- Carries a robot controller's switchgear; wired on a bench, then put in through a doorway 398 wide and 666 high.
- Datum: panel centre; down / across (right, seen from the door), mm.
- Four M8 posts, 20 across, at ±320 / ±186.
- Units, each on two M5 screws one above the other, as centre, then screw spacing:
  - −215 / −155, −86, −17: 184
  - −215 / 41, 83, 125, 167: 174
  - −25 / −106: 144
  - −25 / 30: 139
  - −25 / 94, 152: 99
  - 155 / 0: 104
  - 270 / −158, −108: 94
  - 270 / −52, 6: 99
  - 200 / 72: 154
  - 218 / 146: 194
- Circuit board: M3 at 120, 200 / −180, −40.
- Units weigh 17 kg; the carriage stops at 4 m/s².
- Units earth through their feet.
- 100 a year.

The panel has to pass the doorway with everything on it, so it is 660 × 394 mm: 2 mm free on each side and 6 mm in height. That still leaves about 10 mm from the M8 screws to the edge.

The thickness follows from the threads. The M5 screws go straight into the sheet, and 5 mm gives six turns at 0.8 mm pitch. On the bench every unit is then fitted from the front, with no nuts behind. The four M3 threads for the board are tapped too; only the post holes are clear, at 9 mm.

S235 at this thickness weighs 10 kg and is stiff enough for 17 kg of units on four posts. The outline and all holes are laser-cut in one go, so the pattern is as true as the cutting program. Zinc plating instead of paint keeps the surface conducting, so each unit's foot makes contact with the panel. The panel's posts are painted and can't be relied on to earth it, so it has an M6 thread for an earth wire at 80 / −100, in the free strip over the circuit board. The cabinet's designer is asked for the wire from there to the earth terminals, of the same section as the supply's cores; without it the panel is not safely earthed, and the cabinet must stay off.

CAD program (CadQuery, mm):

```python
"""Mounting panel. It is fitted out and wired on the bench, and goes in through the doorway.

The origin is the middle of the cabinet's underside, with z up and y toward the door; the centre of the panel's front is at (0, -272, 360), and across runs along -x.
"""

import cadquery as cq

CLEAR = {3: 3.4, 4: 4.5, 5: 5.5, 6: 6.6, 8: 9, 10: 11, 12: 13.5, 16: 17.5, 20: 22}


def corners(l, w):
    return [(a * l / 2, b * w / 2) for a in (-1, 1) for b in (-1, 1)]


PANEL_W, PANEL_H, PANEL_T = 394, 660, 5
PANEL_SCREWS = (640, 372)
PANEL_PLANE = cq.Plane((0, -272, 360), (0, 0, -1), (0, 1, 0))  # its x points down
UNITS = {  # height, width, depth, places on the panel (down, across)
    "Large drive": (170, 66, 180, [(-215, y) for y in (-155, -86, -17)]),
    "Small drive": (160, 38, 140, [(-215, y) for y in (41, 83, 125, 167)]),
    "Motion controller": (130, 170, 70, [(-25, -106)]),
    "Power supply": (125, 66, 125, [(-25, 30)]),
    "Control breaker": (85, 54, 75, [(-25, 94)]),
    "Drive breaker": (85, 54, 75, [(-25, 152)]),
    "Safety controller": (90, 45, 115, [(155, 0)]),
    "Contactor": (80, 45, 95, [(270, -108), (270, -158)]),
    "Robot breaker": (85, 54, 75, [(270, 6)]),
    "Welder breaker": (85, 54, 75, [(270, -52)]),
    "Mains filter": (140, 70, 80, [(200, 72)]),
    "Braking resistor": (180, 50, 40, [(218, 146)])}
UNIT_SCREWS = [(x + side * (size[0] + 14) / 2, y) for size in UNITS.values() for x, y in size[3] for side in (-1, 1)]
STOP_BOARD_HOLES = (140, 80)  # across, down
STOP_BOARD_AT = (160, -110)
BOARD_SCREWS = [(STOP_BOARD_AT[0] - y, STOP_BOARD_AT[1] + x) for x, y in corners(*STOP_BOARD_HOLES)]

panel = (
    cq.Workplane(PANEL_PLANE)
    .rect(PANEL_H, PANEL_W)
    .extrude(-PANEL_T)
    .edges("|Y")
    .fillet(3)
)
panel = panel.pushPoints(UNIT_SCREWS).hole(5)
panel = panel.pushPoints(BOARD_SCREWS).hole(3)
panel = panel.pushPoints([(80, -100)]).hole(6)  # for the wire to the earth terminals: the posts are painted
panel = panel.pushPoints(corners(*PANEL_SCREWS)).hole(CLEAR[8])

result = panel
```
